A tiny coreless motor drives the first gear of a servo, and this is the toothed part on its shaft. Heights are from the motor's front face.

- Shaft: Ø1.0, stepped at 1.35 mm to a knurled end of Ø0.81 that runs to 3.15 mm.
- Mating wheel: acetal, 57 teeth, module 0.2, 20°, profile shift -0.4, no thinning of its teeth; 6.6 mm away, from 1.55 to 2.95 mm high.
- The mesh needs 0.04 mm of backlash, because the centres are moulded.
- Room: a hole of Ø2.67 mm, closed at 3.4 mm. The motor is pushed in with this part already on its shaft.
- Duty: 3.7 mN m at stall, 40,500 rpm unloaded.
- We need 20,000 a year.

At 6.6 mm centres and module 0.2 the pair has 66 teeth, so nine are left for this part. I make it in brass from drawn wire that already has the tooth section. It then only has to be drilled, faced and parted, with no cutting of such fine teeth.

Nine teeth need a positive shift, and +0.4 matches the wheel. At full height the tips would then run to a point. Taking 0.2 of a module off them gives Ø2.28 mm and leaves a land of about 0.07 mm. It also clears the hole by about 0.2 mm all round.

All 0.04 mm of backlash comes off these teeth, since the wheel's are full. The bore is Ø0.8 mm, 0.01 mm tight on the knurl, with 0.33 mm of wall under the roots. The length of 1.8 mm covers the wheel with 0.2 mm to spare at each end, and the outer edges are chamfered by 0.1 mm.

The part in CadQuery (millimetres):

```python
"""Motor pinion; z = 0 is its end toward the motor, 1.35 mm above the motor's front face."""

import math
import cadquery as cq


class Gear:
    def __init__(self, teeth, module, shift, stub, backlash):
        self.teeth = teeth
        self.module = module
        self.shift = shift
        self.stub = stub
        self.backlash = backlash


LEAD_IN = 0.2
PRESSURE_ANGLE = 20
SHIFT = 0.4
STUB = 0.2
MOTOR_PINION = Gear(9, 0.2, SHIFT, STUB, 0.04)
FACE_1 = 1.4
PINION_EDGE = 0.1
MOTOR_PINION_LENGTH = FACE_1 + 2 * LEAD_IN
MOTOR_PINION_BORE = 0.8


def tip_d(gear):
    return gear.module * (gear.teeth + 2 + 2 * gear.shift - 2 * gear.stub)


def root_d(gear):
    return gear.module * (gear.teeth - 2.5 + 2 * gear.shift)


def flanks(gear, outer_d, points=3):
    """For each tooth, the points of its rising and its falling flank; one tooth stands on +x."""
    angle = math.radians(PRESSURE_ANGLE)
    pitch_r = gear.module * gear.teeth / 2
    base_r = pitch_r * math.cos(angle)
    low, high = root_d(gear) / 2, outer_d / 2
    thickness = gear.module * (math.pi / 2 + 2 * gear.shift * math.tan(angle)) - gear.backlash

    def half_angle(r):
        roll = math.acos(min(base_r / r, 1))
        return thickness / (2 * pitch_r) + math.tan(angle) - angle - math.tan(roll) + roll

    def point(r, turn):
        return r * math.cos(turn), r * math.sin(turn)

    radii = [low + (high - low) * k / (points - 1) for k in range(points)]
    middles = [2 * math.pi * k / gear.teeth for k in range(gear.teeth)]
    return [([point(r, m - half_angle(r)) for r in radii], [point(r, m + half_angle(r)) for r in radii[::-1]]) for m in middles]


def teeth(gear, outer_d):
    """The outline of a spur gear."""
    all_teeth = flanks(gear, outer_d)
    outline = cq.Workplane("XY").moveTo(*all_teeth[0][0][0])
    for (rising, falling), (following, _) in zip(all_teeth, all_teeth[1:] + all_teeth[:1]):
        outline = (
            outline.threePointArc(*rising[1:])
            .radiusArc(falling[0], -math.hypot(*rising[-1]))
            .threePointArc(*falling[1:])
            .radiusArc(following[0], -math.hypot(*falling[-1]))
        )
    return outline.close()


def turned(*points):
    """The solid that the (radius, height) points sweep about z."""
    return cq.Workplane("XZ").polyline(points).close().revolve(360, (0, 0, 0), (0, 1, 0))


def pinion_profile(gear, length, bore):
    """The turned blank of a pinion."""
    tip, edge = tip_d(gear) / 2, PINION_EDGE
    outside = [(tip - edge, 0), (tip, edge), (tip, length - edge), (tip - edge, length)]
    return [(bore / 2, 0), *outside, (bore / 2, length)]


gear = MOTOR_PINION
blank = pinion_profile(gear, MOTOR_PINION_LENGTH, MOTOR_PINION_BORE)

result = turned(*blank).intersect(teeth(gear, outer_d=tip_d(gear) + 0.02).extrude(MOTOR_PINION_LENGTH))
```
